Four columns hold a pump's thrust-bearing plate at a fixed distance behind the end cap that carries its cylinder. The datum is the cap's inner face on the pump's axis.

- Positions: 140 mm circle, at 45° to the vertical.
- Cap: at each place a 12 mm pilot hole 4.5 mm deep, with an M10 thread on down to 18 mm.
- Plate: front face 190 mm from the datum, 16 mm thick, with 12 mm pilot holes 4.5 mm deep and 9 mm holes through for M8 × 30 screws.
- The sea pushes the plate away from the cap with 13.5 kN, 17.5 kN peak, shared by four.
- A yoke with two plain bushes of 16.2 mm bore slides along two opposite columns, where the bushes sweep from 99 to 189 mm behind the datum, and puts up to 110 N sideways on each.
- The plate must stand true to the cylinder's axis.
- Dry hull; 160 a year.

Each column is a tie that also serves as a slide. The peak pull is 17.5 / 4 = 4.4 kN. I turn all four alike from 6061-T6, so any of them can guide the yoke.

The bushes set the 16 mm diameter. At mid-span 110 N bends it by at most 110 × 190 / 4 = 5.2 N m, or 13 MPa in the solid bar. The weakest section is the undercut behind the M10 stud, about 7.8 mm across: 4.4 kN gives 92 MPa, a third of yield.

Threads alone would not centre the plate. A pilot of 11.97 mm, 4 mm long, therefore stands at each end, and the two shoulders, 190 mm apart, set the distance. The stud is 12 mm long. The other end is tapped M8, 20 mm deep, for the plate's screw. A 4 mm cross hole takes a tommy bar for tightening.

The part in build123d (millimetres):

```python
"""Column. Z runs along its own axis from the stud's tip toward the plate; the cap's inner face is at z = 16."""

from build123d import *

PITCH = {3: 0.5, 4: 0.7, 5: 0.8, 6: 1, 8: 1.25, 10: 1.5, 12: 1.75}
EDGE = 0.5                                  # lead-in on turned edges
DOME_L = 80
FRONT_WALL = 26
STROKE = 38
PISTON_STOP = STROKE + 1                            # the working stroke ends short of the metal stops
CYLINDER_FLANGE = 6
CYLINDER_X = DOME_L - CYLINDER_FLANGE
RUBBER = 1
BONNET_DEPTH = 12
RETAINER_T = 3
RETAINER_X = CYLINDER_X - BONNET_DEPTH + PISTON_STOP
PISTON_X = RETAINER_X + RETAINER_T + RUBBER
CROWN = 6
RAM_X = PISTON_X + CROWN
RAM_WALL = 6
NUT_L = 51
SPARE_THREAD = 2
SCREW_X = RAM_X + RAM_WALL + PISTON_STOP            # its tip is the ram's aft stop, so that no bearing takes the stop's force
NUT_X = SCREW_X + SPARE_THREAD + PISTON_STOP        # at the forward stop the whole nut is still on the screw
YOKE_T = 12
YOKE_RECESS = 4
YOKE_X = NUT_X + NUT_L - YOKE_RECESS
PLATE_X = YOKE_X + YOKE_T + PISTON_STOP + 1
COLUMN_X = DOME_L + FRONT_WALL
COLUMN_D = 16
COLUMN_STUD = 12
PILOT_D, PILOT_L = 12, 4                            # at both ends of a column: they put the plate on the cylinder's axis
UNDER = (Align.CENTER, Align.CENTER, Align.MAX)


def outline(points, plane=Plane.XY):
    return plane * Face(Wire.make_polygon([Vector(*p) for p in points]))


def stepped(outside, inside=(), edge=EDGE, sunk=0, radii=()):
    """Half section of a turned piece about Z, from rows (diameter, z at its end).

    Every outer corner gets a lead-in, but for those of holes up to the diameter sunk that open in the floor of a bore.
    The corners in radii, as (diameter, z, radius), are rounded instead.
    """
    def corners(rows):
        starts = [0] + [end for _, end in rows]
        return [Vector(d / 2, z) for (d, end), start in zip(rows, starts) for z in (start, end)]

    points = corners(outside) + corners(inside or [(0, outside[-1][1])])[::-1]
    broken, round_ones = [], [Vector(d / 2, z) for d, z, _ in radii]
    for before, at, after in zip(points[-1:] + points, points, points[1:] + points[:1]):
        come, go = at - before, after - at
        size = min(edge, 0.4 * come.length, 0.4 * go.length)
        convex = at.X > (sunk / 2 if 0 < at.Y < outside[-1][1] else 0) and come.cross(go).Z > 0 and size >= 0.3 and at not in round_ones
        broken += [at - come.normalized() * size, at + go.normalized() * size] if convex else [at]
    return rounded(outline([tuple(p) for p in broken], Plane.XZ), radii)


def rounded(section, radii):
    """A half section with a radius at each of its corners (diameter, z, radius)."""
    for d, z, radius in radii:
        section = section.fillet_2d(radius, [section.vertices().sort_by_distance((d / 2, 0, z))[0]])
    return section


def groove(root, rim, at, width):
    """Half section of a groove between two diameters."""
    return outline([(root / 2, at), (rim / 2, at), (rim / 2, at + width), (root / 2, at + width)], Plane.XZ)


def drilled(d, depth):
    """A hole down from the places in force."""
    Cylinder(d / 2, depth, align=UNDER, mode=Mode.SUBTRACT)


def tapped(d, depth, pitch=None):
    """A blind thread, with two pitches of core hole beneath it."""
    pitch = pitch or PITCH[d]
    drilled(d, depth)
    drilled(round(d - pitch + 0.01, 1), depth + 2 * pitch)


def top(z, points=((0, 0),)):
    """Places on a face that looks toward +Z."""
    return Locations(*[Pos(x, y, z) for x, y in points])


def facing(way, *points):
    """Places on a face that looks the given way."""
    return Locations(*[Location(Plane(p, z_dir=way)) for p in points])


def relief(d, at, pitch=None):
    """Half section of the undercut behind a thread; it starts at the given z."""
    pitch = pitch or PITCH[d]
    return groove(round(d - 1.5 * pitch, 1), d + 1, at, relief_width(pitch))


def relief_width(pitch):
    return max(1.1, 2 * pitch)


foot = COLUMN_STUD + PILOT_L
shoulder = foot + PLATE_X - COLUMN_X
with BuildPart() as column:
    revolve(stepped([(10, COLUMN_STUD), (PILOT_D - 0.03, foot), (COLUMN_D, shoulder), (PILOT_D - 0.03, shoulder + PILOT_L)]), Axis.Z)
    revolve(relief(10, COLUMN_STUD - relief_width(PITCH[10])), Axis.Z, mode=Mode.SUBTRACT)
    with top(shoulder + PILOT_L):
        tapped(8, 20)
    with facing((1, 0, 0), (COLUMN_D / 2, 0, 100)):      # for a tommy bar
        drilled(4, COLUMN_D)

result = column.part
```
